We need the platform for a rear camera on top of a post, 40 a year.

Origin on the post's axis, x to the right, y forward. Below is a 140 mm square steel tube with a 4 mm wall, joined permanently. On top sits a 1.1 kg camera, whose foot takes two M5 screws at x ±42, y −30; nothing inside the tube can be reached. Its cable goes down into the tube at x 0, y 40, through a rubber grommet that fits a 20 mm hole.

A plastic hood covers the camera. Its rim is 234 mm wide and runs from y −92 to 88, with corners cut by 42 × 42 at the rear and 29 × 30 in front. Four 4.2 mm tapping screws enter it from below at x ±92, y ±36.

Rain, hose spray and vibration are normal.

The plate closes the tube, carries the camera and forms the hood's floor. At 6 mm it holds an M5 thread over more than one diameter, and that is ample for a 1.1 kg camera. S355 welds to the post.

I give the plate the hood's own outline, with corners rounded to 10 mm, so no ledge is left to catch water or hoses.

The camera's holes lie over the closed tube, where no nut can be held, so they are tapped M5 in the plate itself. The hood's screws lie 22 mm outside the tube's faces and can be driven from below; their holes are 4.8 mm. The hood then comes off without disturbing the camera.

The cable hole is 20 mm at y 40, inside the tube and clear of its wall. The outline is laser-cut, then the holes are drilled and the two threads tapped.

The model, in FreeCAD:

```python
"""Post top."""

import FreeCAD as App
import Part
from FreeCAD import Vector


def both(*points):
    """The points, then their mirror images in x, so that half an outline closes."""
    return [*points, *((-x, y) for x, y in reversed(points) if x)]


def corners(x, y):
    return [(x, y), (-x, y), (-x, -y), (x, -y)]


POST_PLATE = 6
HEAD_SCREWS = corners(92, 36)
HEAD_LINE = both((75, -92), (117, -50), (117, 58), (88, 88))
HEAD_ROUND = 10
LENS_SCREWS = both((42, -30))


def prism(points, depth, r):
    """A closed outline, extruded upwards, with its corners rounded."""
    line = [Vector(x, y, 0) for x, y in points]
    body = Part.Face(Part.makePolygon(line + line[:1])).extrude(Vector(0, 0, depth))
    return body.makeFillet(r, [e for e in body.Edges if e.BoundBox.ZLength > depth / 2])


def holes(d, places, depth):
    return [Part.makeCylinder(d / 2, depth, Vector(x, y, 0)) for x, y in places]


POST_CABLE = (0, 40)
POST_HOLE = 20

plate = prism(HEAD_LINE, POST_PLATE, HEAD_ROUND)
result = plate.cut(
    holes(POST_HOLE, [POST_CABLE], POST_PLATE)
    + holes(4.8, HEAD_SCREWS, POST_PLATE)
    + holes(5, LENS_SCREWS, POST_PLATE)
)
Part.show(result)
```
